An air cylinder opens and shuts a large vacuum valve. This part links the cylinder's piston rod to the valve's plate. Heights are from the top of the plate's hub, with the valve shut.

- Hub: M12 thread, 18 mm deep.
- Piston rod: 20 mm thick, with its end face at 227 mm and an M12 thread 20 mm deep.
- Guide: one dry bush, 25 mm bore, fixed from 201 to 226 mm. The stroke is 50 mm upward.
- Spring: surrounds this part, 28 mm inside.
- Force: the cylinder has an 80 mm bore and 6 bar. It pushes with 3.0 kN and pulls with 2.8 kN.
- Surroundings: inside a bellows that breathes damp room air, not in the vacuum.
- Assembly: it must be tightened into the hub before spring and bellows go on.
- Output: 20 a year.

A straight rod with a stud at each end does the job. The bush sets its thickness: it is ground to 24.96 mm, for 0.04 mm of play, and leaves 1.5 mm to the spring all round. The full diameter runs to 226 mm, so the bush is filled even with the valve shut.

Both ends have M12 studs, 15 mm long. The threads they enter are deeper, so the shoulders seat before the studs touch bottom, and the push of 3.0 kN passes through the shoulders. The pull passes through the relief behind each thread, the weakest section at 9.55 mm: 2,800 N / 71.6 mm² = 39 MPa.

A 6 mm cross hole, 20 mm above the hub, takes a tommy bar for tightening. With the valve open it is still 128 mm below the bush, so its edge never scrapes the lining.

Stainless 304 resists the damp air. The rod is bright bar with turned ends, ground last.

The part in build123d (millimetres):

```python
"""Valve stem."""

from math import copysign
from build123d import *

RIGHT = Vector(1, 0, 0)
UP = Vector(0, 0, 1)
ORIGIN = (0, 0, 0)
PITCH = {3: 0.5, 4: 0.7, 5: 0.8, 6: 1, 8: 1.25, 10: 1.5, 12: 1.75, 16: 2, 20: 2.5}
RUNNING = 0.04
ROD_D = 25
PIN_D = 3
VALVE_SEAT_Z = 30
VALVE_STROKE = 50
BONNET_Z = 259
BONNET_T = 20
VALVE_HUB_H = 28
VALVE_GUIDE_H = 66
VALVE_CYLINDER_Z = BONNET_Z + BONNET_T + VALVE_GUIDE_H
VALVE_STEM_TOP, VALVE_STUD = VALVE_CYLINDER_Z - 10 - VALVE_STROKE, 15
STANDING = (Align.CENTER, Align.CENTER, Align.MIN)
CUT = Mode.SUBTRACT


def on(point, along=UP, across=None):
    """A place whose z points along, and whose x points across."""
    along = Vector(along).normalized()
    return Location(Plane(point, x_dir=across or (UP.cross(along) if abs(along.Z) < 0.999 else RIGHT), z_dir=along))


def boss(d, length, points=(ORIGIN,), along=UP, mode=Mode.ADD):
    with Locations(*[on(p, along) for p in points]):
        Cylinder(d / 2, length, align=STANDING, mode=mode)


def drill(d, depth, points=(ORIGIN,), along=UP):
    boss(d, depth, points, along, CUT)


def thread_of(size):
    """Diameter and pitch; a plain number is a coarse metric thread."""
    return size if isinstance(size, tuple) else (size, PITCH[size])


def cross_hole(z, d=PIN_D, along=RIGHT):
    drill(d, 80, [Vector(0, 0, z) - along * 40], along)


def spin(profile, place=Location(), mode=Mode.ADD, arc=360):
    """Revolves (radius, height) points about the z of place."""
    with BuildSketch(Plane(place * Location(Plane.XZ))) as half:
        Polygon(*profile, align=None)
    revolve(half.sketch, Axis.Z.located(place), arc, mode=mode)


def threaded_end(size, shoulder, tip):
    """The profile from a shoulder over the relief and the thread to its chamfered tip."""
    d, pitch = thread_of(size)
    root, out = d / 2 - 0.7 * pitch, copysign(pitch, tip - shoulder)
    return [(root, shoulder), (root, shoulder + 2 * out), (d / 2, shoulder + 2 * out), (d / 2, tip - 0.7 * out), (root, tip), (0, tip)]


r, length = (ROD_D - RUNNING) / 2, VALVE_STEM_TOP - VALVE_SEAT_Z - VALVE_HUB_H
with BuildPart() as stem:
    spin(threaded_end(12, 0, -VALVE_STUD)[::-1] + [(r, 0), (r, length - 1), (r - 0.5, length)] + threaded_end(12, length, length + VALVE_STUD))
    cross_hole(20, 6)  # for a tommy bar

result = stem.part
```
